Two swivel castors carry the handle end of a 350 kg lift table, and this part joins them to the base; 2,000 a year. From the rear end of the side rails and the table's middle plane, the castors swivel at 52 mm, 186 mm to each side, with 98 x 143 mm top plates and four M8 bolts each, 75 mm apart lengthwise and 120 mm across. The rails stand on the part from 177 to 215 mm out, a rear bar closes it at 0, a 60 mm square beam with 16 mm corner radii starts at 170 mm with its top level with the part's, and side stiffeners start there too, 195 mm out; a pedal cushion stops against the underside at 60 mm, in the middle, and on an uneven floor one castor may take 2,330 N, with its wheel trailing 30 mm.

The castors sit under the rails, so most of the wheel load goes straight up into them. What the plate must bear is the trail. With the wheel swung inward, the load acts 21 mm inside the rail's edge: 2,330 x 21 / (98 x 5² / 6) = 120 MPa at most in 5 mm plate. S355 leaves ample margin.

It is one flat laser-cut piece, which also keeps the rear of the base square. Eight 9 mm holes take the M8 bolts, in rows on either side of each rail, so the bolt heads stay clear of it. The outer rows are 246 mm out, so two ears reach 260 mm and leave 14 mm of metal beyond the hole centres.

The ears end at 118 mm. Ahead of them the plate is 384 mm wide, which still reaches 15 mm under each rail but passes the stiffeners with 3 mm to spare. Its front edge runs on to 174 mm, where its lower corner meets the rounded corner of the beam and gives a closed joint for the weld.

The model, in FreeCAD:

```python
"""Floor plate."""

from math import sqrt

import FreeCAD as App
import Part
from FreeCAD import Vector

PLATE = 5
M8_CLEAR = 9
FLOOR_L, FLOOR_Y, EAR_L, EAR_Y = 170, 192, 118, 260
BEAM_WALL = 8
CASTOR_X = 52
CASTOR_Y = 186
CASTOR_HOLES = (75, 120)


def both(place, *ys):
    """Near and far copy for each distance from the middle."""
    return [place + Vector(0, side * y, 0) for y in ys for side in (-1, 1)]


CASTORS = both(Vector(CASTOR_X, 0, 0), CASTOR_Y)
CASTOR_BOLTS = [
    castor + Vector(i * CASTOR_HOLES[0] / 2, j * CASTOR_HOLES[1] / 2, 0)
    for castor in CASTORS
    for i in (-1, 1)
    for j in (-1, 1)
]


def plate(points, thickness, radius=0, holes=()):
    """A flat piece about its middle plane; holes are (x, y, diameter)."""
    corners = [Vector(x, y, -thickness / 2) for x, y in points]
    face = Part.Face(Part.makePolygon(corners + corners[:1]))
    piece = face.extrude(Vector(0, 0, thickness))
    if radius:
        upright = [e for e in piece.Edges if e.BoundBox.ZLength > thickness / 2]
        piece = piece.makeFillet(radius, upright)
    if holes:
        piece = piece.cut([
            Part.makeCylinder(d / 2, thickness + 2, Vector(x, y, -thickness / 2 - 1))
            for x, y, d in holes
        ])
    return piece


front = FLOOR_L + 2 * BEAM_WALL - sqrt(PLATE * (4 * BEAM_WALL - PLATE))  # meets the rounded corner of the pump beam
near = [(0, -EAR_Y), (EAR_L, -EAR_Y), (EAR_L, -FLOOR_Y), (front, -FLOOR_Y)]
holes = [(bolt.x, bolt.y, M8_CLEAR) for bolt in CASTOR_BOLTS]

result = plate(near + [(x, -y) for x, y in reversed(near)], PLATE, radius=5, holes=holes)
Part.show(result)
```
